In a powered knee a sliding housing pulls steel cables, two on each side, one upward and one downward. Design the piece that ties one side's pair to the housing. Quantity: 24 a year.

Zero is the middle of a pocket in the housing's side, 17.1 × 32.1 mm with 3 mm corners and 1 mm deep; the long way is vertical. The side is of 7075-T6. Its floor has four M2.5 threads, 10 mm apart across and 22.5 mm apart vertically. Both cables lie on one vertical line, 4.8 mm out from the floor.

Each cable ends in a stud: 8 mm of M5 thread, starting 2 mm from the middle, then 8 mm of 5 mm square neck. A round nut, 8.5 × 4.5 mm, goes on each and must be reached from outside to set the tension. The cables must not twist meanwhile.

One cable at a time pulls up to 2.4 kN. The piece travels in an 18 mm wide window, whose outer face is 10 mm from the pocket's floor.

The clamp must pass 2.4 kN from a nut to the housing and leave that nut within reach. It is milled from 7075-T6, 9 mm thick, which stays 1 mm inside the window's outer face.

Its outline fills the pocket, so the pocket's end wall takes the pull and the four countersunk M2.5 screws only hold the clamp down. The pull lies 4.3 mm further out than the middle of that wall, so it tips the clamp with 10 N m. The two screws at the far end hold this with about 190 N each, which is little for an M2.5.

A window of 11.5 × 16 mm in the middle shows both nuts, each bearing on one end wall. A slot 5.2 mm wide runs the whole length from the inner face. The square necks lie in it and cannot turn, so turning a nut draws the cable straight. The slot also lets studs and nuts be laid in from behind before the clamp is screwed on.

The slot takes away part of the nut's seat. About 22 mm² remains, which gives 110 MPa at 2.4 kN, well within this alloy. The pocket's end wall is pressed harder: between corners and slot only 5.8 mm of the clamp's end bears on it, 1 mm deep. That gives about 410 MPa, and the alloy yields at about 500. So the clamp's inner edge is only deburred there; a chamfer of 0.2 mm would use up the margin. Outside the necks 1.6 mm of wall is left.

CAD program (FreeCAD, mm):

```python
"""Cable clamp. The square necks of both cables' studs lie in its slot, so that no cable twists; their nuts bear in its window."""

import FreeCAD as App
import Part
from FreeCAD import Vector

CABLE_X = 26.3
SIDE_IN = 16.5
SIDE_T = 6
SIDE_OUT = SIDE_IN + SIDE_T
CLAMP, CLAMP_CORNER, CLAMP_SCREWS = (9, 17, 32), 3, (5, 11.25)
CLAMP_SUNK = 1  # the wall of this pocket takes the cable's pull
CLAMP_X = SIDE_OUT - CLAMP_SUNK
NUT_WINDOW, STUD_SLOT = (11.5, 16, 1.5), 5.2  # wide, long, corner
X = Vector(1, 0, 0)
SUNK_HEAD = {2: 4.48, 2.5: 5.6, 3: 6.72, 4: 8.96, 6: 13.44}


def row(middle, pitch, count):
    return [middle + (k - (count - 1) / 2) * pitch for k in range(count)]


def rounded_block(thick, wide, long, corner):
    """A block on the YZ plane, its four edges along x rounded."""
    block = Part.makeBox(thick, wide, long, Vector(0, -wide / 2, -long / 2))
    edges = [e for e in block.Edges if e.BoundBox.YLength < 0.01 and e.BoundBox.ZLength < 0.01]
    return block.makeFillet(corner, edges)


def screw_hole(point, d, depth, sink):
    """A countersunk hole from that point of the face, along -x."""
    r = d / 2
    head = Part.makeCone(sink / 2, r, sink / 2 - r, point, -X)
    return head.fuse(Part.makeCylinder(r, depth, point, -X))


CLAMP_PATTERN = [(y, z) for y in row(0, 2 * CLAMP_SCREWS[0], 2) for z in row(0, 2 * CLAMP_SCREWS[1], 2)]

cable = CABLE_X - CLAMP_X
clamp = rounded_block(*CLAMP, CLAMP_CORNER)
clamp = clamp.cut(rounded_block(CLAMP[0], *NUT_WINDOW))
clamp = clamp.cut(Part.makeBox(cable + STUD_SLOT / 2, STUD_SLOT, CLAMP[2], Vector(0, -STUD_SLOT / 2, -CLAMP[2] / 2)))
for y, z in CLAMP_PATTERN:
    clamp = clamp.cut(screw_hole(Vector(CLAMP[0], y, z), 2.9, CLAMP[0], SUNK_HEAD[2.5]))

result = clamp.removeSplitter()
Part.show(result)
```
